- Housing for the steerable 5.8 GHz antenna of a rover.
- Datum: the middle of the housing, with z the way it looks.
- Antenna: a flat round board, 150 mm across and 12 mm thick, facing +z.
- Front cover: a flat plastic disc, 236.7 mm across and 2 mm thick.
- Support: a round hollow stalk, 34 mm across, that comes in from the side, square to z. Its end stands 106 mm from the middle.
- Lead: a 2 mm coax that arrives through the stalk.
- Motion: slow turning and tilting, at 10°/s.
- Load: its own weight, the antenna's 140 g and the front cover's 90 g or so.
- Dust, but no rain.
- Two housings a year.

With only its own weight, the antenna's and the cover's to bear, the housing can be thin: a 3 mm floor and 4 mm sides, printed in PA12 in one piece. Printing also makes the side socket for the stalk, which a formed or spun shell would need as an extra part.

The drum is 240 mm across. A step in its rim, 237 mm across and 2 mm deep, takes the cover flush with a fine glue line.

The socket is a boss 40 mm across with a bore of 34.3 mm, 14 mm deep, so the stalk bottoms 106 mm from the middle. A 20 mm hole leads the coax on. The depth of 58 mm leaves 9 mm before and behind the boss. The antenna is glued to the floor, well clear of it. The rear edge is chamfered by 6 mm.

The model, in CadQuery:

```python
"""Dish drum. z is the way it looks; the stalk enters at -x."""

import cadquery as cq

BOND = 0.15
DISH_D = 240
DISH_DEPTH = 58
RADOME_T = 2
STALK_D = 34

r, half = DISH_D / 2, DISH_DEPTH / 2

part = (
    cq.Workplane("XZ")
    .polyline([
        (0, -half),
        (r - 6, -half),
        (r, -half + 6),
        (r, half),
        (r - 1.5, half),
        (r - 1.5, half - RADOME_T),
        (r - 4, half - RADOME_T),
        (r - 4, -half + 3 + 4),
        (r - 4 - 4, -half + 3),
        (0, -half + 3),
    ])
    .close()
    .revolve(360, (0, 0), (0, 1))
)

boss = cq.Workplane("YZ", origin=(-r + 1, 0, 0)).circle(STALK_D / 2 + 3).extrude(16)
socket = cq.Workplane("YZ", origin=(-r, 0, 0)).circle(STALK_D / 2 + BOND).extrude(14)
passage = cq.Workplane("YZ", origin=(-r, 0, 0)).circle(20 / 2).extrude(20)

result = part.union(boss).cut(socket).cut(passage)
```
